The output of a robot joint is also the carrier of its last planets: 25.43 N m at peak, with 500 N radially and 125 N axially at its front face, 2,000 a year. In depths from that face, it sits in a 35 x 44 x 5 bearing from 2 to 7 mm, backed by a 0.46 mm snap ring of 34 mm bore, holds a 3 x 8 x 3 bearing from 3 to 6 mm for a 9.3 mm sun that ends at 7.5 mm, and carries three 4 mm steel pins on a 24 mm circle with 8.4 mm collars whose front faces lie at 6.4 mm. Planets of 16.7 mm turn on the pins from 7.75 to 13.75 mm, inside a 38.9 mm ring; a plate at 14 mm is fixed by M2 screws and 3 mm spring pins on a 14.5 mm radius, 48° and 68° from each pin, and the link takes three M3 screws on 27 mm, midway between the pins, whose ends stand 2.5 mm out of the front face and drive it.

Turned first, with both bearing seats in one chucking, then milled. The seats leave 0.02 mm for retaining compound. Three posts reach back between the planets to the plate at 14 mm; they clear the teeth by 0.5 mm and stay within 34.8 mm, so the bearing passes over them.

The front is pocketed to save mass: 2 mm deep overall, then 5.5 mm on both sides of a 1.6 mm rib that carries each pin's boss. Under the pockets, nests for the pin collars leave 0.9 mm of floor.

The bosses have only 0.8 mm of wall, which is why I choose 7075 and a light press of 0.01 mm: the hoop stress stays under 0.01 / 4 × 71,000 = 178 MPa at that press. Holes to JS7 and pins to js6 allow up to 0.02 mm, which keeps it under 355 MPa, and 7075-T6 yields at about 500 MPa. The pins share the load, at 25.43 / (3 × 0.012) = 706 N each, only if they stand true to one another, so their holes, the nests and the posts share one set-up, zeroed on the bearing seat. The M3 threads are 5 mm long, in bosses that stand to the full height of the face.

The model, in build123d:

```python
"""Output flange.

z runs forward along the joint's axis. The front face lies at z = 41, so a depth d from that face is at z = 41 - d.
"""

from math import cos, hypot, radians, sin, tan
from build123d import *

BODY_L = 40
EDGE = 0.2  # broken edges
LEAD_IN = 0.3  # chamfer on seats and spigots
SLIP = 0.02  # play of pilots and bonded bearing rings
PITCH = {2: 0.4, 3: 0.5, 5: 0.8}  # ISO metric coarse
OUTPUT_BEARING = (35, 44, 5)  # 6707-2RS: bore, outside, width; both rings are bonded, so the warm aluminium spreads both alike
PILOT_BEARING = (3, 8, 3)  # MR83-ZZ
SCREW_M = 2
MODULE = 0.5
SUN_TEETH, PLANET_TEETH = 16, 32
PLANETS = 3
PLANET_R = MODULE * (SUN_TEETH + PLANET_TEETH) / 2
SHIFT = 0.3  # plus on the suns, minus on planets and ring
PLANET_TIP_D = MODULE * (PLANET_TEETH + 2 - 2 * SHIFT)
LIP_T = 1
OUTPUT_BEARING_Z = BODY_L - LIP_T - OUTPUT_BEARING[2]
MOUNT_M = 3
MOUNT_MOUTH = 3.4
FLANGE_D, FLANGE_Z = 36, 41
CENTRE_CHAMFER, PILOT_TOP_Z, PILOT_SEAT_D = 1, 38, PILOT_BEARING[1] + SLIP
PILOT_LIP_BORE, SUN_ROOM_D, SUN_ROOM_L = 6.9, 10.4, 0.8
FLANGE_HUB_D, POCKET_D, RIB_W = 11.5, 33, 1.6
TAPPED_R, TAPPED_BOSS_R = 13.5, 3.2
FLANGE_THREAD_L = 5
PIN_D = 4
PIN_BOSS_R = 2.8
PIN_PRESS = 0.01  # light, for the bosses' thin walls: 150 MPa round the hole
FLANGE_SEAT_D = OUTPUT_BEARING[0] - SLIP
STEP_DEPTH, POCKET_CORNER = 2, 1.7
POCKET_DEPTH = 5.5
GROOVE_D, GROOVE_W = 34, 0.5
FLANGE_BACK_Z = OUTPUT_BEARING_Z - GROOVE_W
POST_D, POST_BORE, POST_GAP, POST_CORNER = 34.8, 16, 0.5, 1.5
POST_HOLE_R, POST_SCREW_ANGLE, POST_DOWEL_ANGLE = 14.5, 48, 68  # from a pin
POST_DOWEL_D = 3
POST_DOWEL_HOLE_L = 6.3
POST_THREAD_L = 4.8
POST_HOLE_L = 5.5
OUTPUT_FACE, PLANET_GAP = 6, 0.25  # the teeth stand so far off flange and back plate
PLANET_HUB_D, PLANET_HUB_L, END_PLAY = 8.4, 0.45, 0.1  # the planets' hubs stand out so far on each side, with this play to the pins' collars
NEST_D = PLANET_HUB_D + 0.6  # their room in flange and back plate
OUTPUT_PLANET_Z = FLANGE_BACK_Z - PLANET_GAP - OUTPUT_FACE
POST_Z = OUTPUT_PLANET_Z - PLANET_GAP
PIN_COLLAR_T = 0.8
FLANGE_NEST_Z = OUTPUT_PLANET_Z + OUTPUT_FACE + PLANET_HUB_L + END_PLAY + PIN_COLLAR_T
UP = (Align.CENTER, Align.CENTER, Align.MIN)
DOWN = (Align.CENTER, Align.CENTER, Align.MAX)


def polar(r, angle):
    return r * cos(radians(angle)), r * sin(radians(angle))


def angles(count, first=0):
    return [first + k * 360 / count for k in range(count)]


def tap_drill(m):
    return m - PITCH[m]


def half_section(*corners):
    """The sketch of a turned piece, from (diameter, z) or (diameter, z, chamfer)."""
    points = []
    for before, here, after in zip(corners[-1:] + corners[:-1], corners, corners[1:] + corners[:1]):
        corner = Vector(here[0] / 2, here[1])
        if len(here) == 2:
            points.append(corner)
        else:
            points += [corner + (Vector(d / 2, z) - corner).normalized() * here[2] for d, z, *_ in (before, after)]
    with BuildSketch(Plane.XZ) as section:
        with BuildLine():
            Polyline(*points, close=True)
        make_face()
    return section.sketch


def tapped_hole(m, thread_l, hole_l, mouth=None, pointed=False):
    """The room of a tapped hole that goes down from z = 0."""
    core, mouth = tap_drill(m), mouth or m + 0.1
    point = core / 2 / tan(radians(59)) if pointed else 0
    steps = [(m, -thread_l), (core, -thread_l), (core, -hole_l)] if hole_l > thread_l else [(m, -hole_l)]
    with BuildPart(mode=Mode.PRIVATE) as hole:
        revolve(half_section((0, 0), (mouth, 0), (m, (m - mouth) / 2), *steps, (0, -hole_l - point)), Axis.Z)
    return hole.part


def upper_pocket_outline():
    """One of the flange's three pockets, about the pin on +X."""
    with BuildSketch() as pocket:
        Polygon((0, 0), polar(FLANGE_D, -60), polar(FLANGE_D, 60), align=None)
        Circle(POCKET_D / 2, mode=Mode.INTERSECT)
        Circle(FLANGE_HUB_D / 2, mode=Mode.SUBTRACT)
        with PolarLocations(TAPPED_R, PLANETS, 60):
            Circle(TAPPED_BOSS_R, mode=Mode.SUBTRACT)
            Rectangle(2 * TAPPED_R, RIB_W, mode=Mode.SUBTRACT)
        offset(amount=-POCKET_CORNER)
        offset(amount=POCKET_CORNER)
    return pocket.sketch


def lower_pocket_outline(side):
    """The deep part of a pocket on one side (1 or -1) of the rib that carries the pin."""
    with BuildSketch() as pocket:
        add(upper_pocket_outline())
        with Locations((0, side * RIB_W / 2)):
            Rectangle(FLANGE_D, FLANGE_D, align=(Align.MIN, Align.MIN if side > 0 else Align.MAX), mode=Mode.INTERSECT)
        with Locations((PLANET_R, 0)):
            Circle(PIN_BOSS_R, mode=Mode.SUBTRACT)
        offset(amount=-POCKET_CORNER + 0.05)
        offset(amount=POCKET_CORNER - 0.05)
    return pocket.sketch


def posts_outline():
    """Three posts that reach back between the output planets."""
    with BuildSketch() as posts:
        Circle(POST_D / 2)
        Circle(POST_BORE / 2, mode=Mode.SUBTRACT)
        with PolarLocations(PLANET_R, PLANETS):
            Circle(PLANET_TIP_D / 2 + POST_GAP, mode=Mode.SUBTRACT)
        fillet([v for v in posts.vertices() if hypot(v.X, v.Y) > PLANET_R], POST_CORNER)
    return posts.sketch


def post_planes(angle, z):
    """A place on each post, facing the rear."""
    return [Plane((*polar(POST_HOLE_R, a), z), z_dir=(0, 0, -1)) for a in angles(PLANETS, angle)]


seat_d, shoulder_z = FLANGE_SEAT_D, OUTPUT_BEARING_Z + OUTPUT_BEARING[2]
floor_z, room_z = PILOT_TOP_Z - PILOT_BEARING[2], FLANGE_BACK_Z + SUN_ROOM_L
front_hole = tapped_hole(MOUNT_M, FLANGE_THREAD_L, FLANGE_THREAD_L + 1, MOUNT_MOUTH, pointed=True)
post_hole = tapped_hole(SCREW_M, POST_THREAD_L, POST_HOLE_L, pointed=True)
with BuildPart() as flange:
    revolve(half_section((SUN_ROOM_D, FLANGE_BACK_Z), (GROOVE_D, FLANGE_BACK_Z), (GROOVE_D, OUTPUT_BEARING_Z),
                         (seat_d, OUTPUT_BEARING_Z, EDGE / 2), (seat_d, shoulder_z), (FLANGE_D, shoulder_z), (FLANGE_D, FLANGE_Z, EDGE),
                         (PILOT_SEAT_D, FLANGE_Z, CENTRE_CHAMFER), (PILOT_SEAT_D, floor_z), (PILOT_LIP_BORE, floor_z),
                         (PILOT_LIP_BORE, room_z), (SUN_ROOM_D, room_z)), Axis.Z)
    with BuildSketch(Plane.XY.offset(POST_Z)):
        add(posts_outline())
    extrude(amount=FLANGE_BACK_Z - POST_Z)
    with BuildSketch(Plane.XY.offset(FLANGE_Z)):
        with PolarLocations(0, PLANETS):
            add(upper_pocket_outline())
    extrude(amount=-STEP_DEPTH, mode=Mode.SUBTRACT)
    for side in (1, -1):
        with BuildSketch(Plane.XY.offset(FLANGE_Z - STEP_DEPTH)):
            with PolarLocations(0, PLANETS):
                add(lower_pocket_outline(side))
        extrude(amount=STEP_DEPTH - POCKET_DEPTH, mode=Mode.SUBTRACT)
    with Locations((0, 0, FLANGE_Z - STEP_DEPTH)), PolarLocations(PLANET_R, PLANETS):
        CounterSinkHole((PIN_D - PIN_PRESS) / 2, PIN_D / 2 + LEAD_IN, FLANGE_Z - STEP_DEPTH - FLANGE_BACK_Z, 90)
    with Locations((0, 0, FLANGE_NEST_Z)), PolarLocations(PLANET_R, PLANETS):  # nests for the pins' collars
        Cylinder(NEST_D / 2, FLANGE_NEST_Z - FLANGE_BACK_Z, align=DOWN, mode=Mode.SUBTRACT)
        Cone(PIN_D / 2 + EDGE, PIN_D / 2 - EDGE, 2 * EDGE, align=UP, mode=Mode.SUBTRACT)
    with Locations((0, 0, FLANGE_Z)), PolarLocations(TAPPED_R, PLANETS, 60):
        add(front_hole, mode=Mode.SUBTRACT)
    with Locations(*post_planes(POST_SCREW_ANGLE, POST_Z)):
        add(post_hole, mode=Mode.SUBTRACT)
    with Locations(*post_planes(POST_DOWEL_ANGLE, POST_Z)):
        CounterSinkHole(POST_DOWEL_D / 2, POST_DOWEL_D / 2 + EDGE, POST_DOWEL_HOLE_L, 90)

result = flange.part
```
